Users need to mark each socket of a 24-port rack panel by hand. Please design the marking area that goes on the powder-coated steel face above every port.

Take as datum the point at the panel's mid-height on the port's upright centre line; the plug opening itself is centred about 0.5 mm lower. Ports are 15.8 mm apart within a group. The opening in the steel ends 8.15 mm above the datum, and the face stays flat up to 19.2 mm, where it starts to bend back. The writing area must be at least 12 x 6 mm and take an ordinary pen. It goes on last, after the panel is assembled, and sees only dry rooms and fingers. We need 1.2 million a year.

A white PET film with a matt write-on coating on its face and adhesive on its back takes a pen and sticks to powder coat, and it can go on after everything else is fitted. It is 0.1 mm thick, so it hardly stands off the face.

I make it as large as the flat steel sensibly allows. At 15.3 mm wide it leaves 0.5 mm to the next field at the 15.8 mm port pitch. At 7.8 mm high, centred 15.1 mm above the datum, it ends at 19.0 mm, just short of the bend, where a film would lift. Its lower edge is 3 mm clear of the opening. A plain rectangle is cheap to cut with a steel-rule die.

The part in CadQuery (millimetres):

```python
"""Writing field, drawn about its own centre, which sits 15.1 mm above the datum.

The written face is at z = 0, the adhesive side at z = FILM.
"""

import cadquery as cq

FILM = 0.1
FIELD_W = 15.3
FIELD_H = 7.8

result = cq.Workplane("XY").box(FIELD_W, FIELD_H, FILM, centered=(True, True, False))
```
